A washing drone carries its satellite antenna on a thin bent tube at the end of a hollow side stub. This part closes the stub and holds the tube.

- The stub is made of two plastic half-shells that close round the part. Its seat is a cone, Ø58.1 at 18 mm inside the mouth and Ø53.8 at the mouth, already allowing for adhesive.
- The tube is 8 mm outside and 5 mm inside, on the stub's axis. Its end lies 15 mm inside the mouth, and it is glued into this part.
- The antenna weighs 110 g and sits about 110 mm above the axis, 20 mm outside the mouth.
- A 3 mm antenna lead runs from the tube into the body and must not chafe.
- Outdoors, in spray. 150 a year.

The stub narrows outward, so a plug with the same taper can't be pulled out once the two halves close on it. The adhesive then has to seal, to stop it turning and to keep it from being pushed inward, where the taper doesn't hold it; the seat gives it about 3,200 mm² for that, which is ample. I turn it from ABS bar, the simplest route for a round part at 150 a year, and plastic bonds well to the plastic shell.

The body is solid apart from the bore. The tube's seat is 8.1 mm across and 16.5 mm deep, two tube diameters, so the antenna's sideways shake is taken along a length and not at an edge. The glue round the tube keeps out spray, and stops the tube turning or sliding out.

The seat stops at a shoulder, and only a 4 mm hole goes on through the last 3 mm. That hole is smaller than the tube's 5 mm bore, so the lead rests on plastic and stays clear of the tube's cut edge. The lead would chafe on sharp rims, so the one on the body side is rounded to a 1 mm radius. The one at the shoulder has only 0.3 mm, which opens it to 4.6 mm and so still covers the tube's edge; a 1 mm radius there would open it to 6 mm and bare that edge. Outside the mouth the face runs on 1.5 mm with a bevel.

The model, in CadQuery:

```python
"""Mast cap."""

import cadquery as cq

WALL = 2
ROOT_S = 140
STUB = (39.5, 228, 29)
CAP_L = 18
MAST_D = 8
MAST_BORE = 5
MAST_S = 213
LEAD_ROUNDS = (1, 0.3)  # radii of the lead hole's rims: on the body side, and at the shoulder, where it must still cover the tube's edge


def cone_radius(cone, s):
    root, length, mouth = cone
    return root + (mouth - root) * (s - ROOT_S) / (length - ROOT_S)


def bond_d(cone, s):
    """Diameter of a seat that is bonded into a socket or stub at s."""
    return round(2 * (cone_radius(cone, s) - WALL - 0.1), 2)


CAP_OUTSIDE = [(bond_d(STUB, STUB[1] - CAP_L), -CAP_L), (bond_d(STUB, STUB[1]), 0), (bond_d(STUB, STUB[1]) - 4, 1.5)]
MAST_CAP_INSIDE = [(MAST_BORE - 1, -CAP_L), (MAST_BORE - 1, MAST_S - STUB[1]), (MAST_D + 0.1, MAST_S - STUB[1]), (MAST_D + 0.1, 1.5)]  # the shoulder keeps the lead off the tube's edge

result = (
    cq.Workplane("XZ")
    .polyline([(diameter / 2, z) for diameter, z in [*CAP_OUTSIDE, *MAST_CAP_INSIDE[::-1]]])
    .close()
    .revolve(360, (0, 0, 0), (0, 1, 0))
)
for (diameter, z), radius in zip(MAST_CAP_INSIDE[:2], LEAD_ROUNDS):
    result = (
        result.edges("%CIRCLE")
        .filter(lambda e: abs(e.radius() - diameter / 2) < 0.01 and abs(e.Center().z - z) < 0.01)
        .fillet(radius)
    )
```
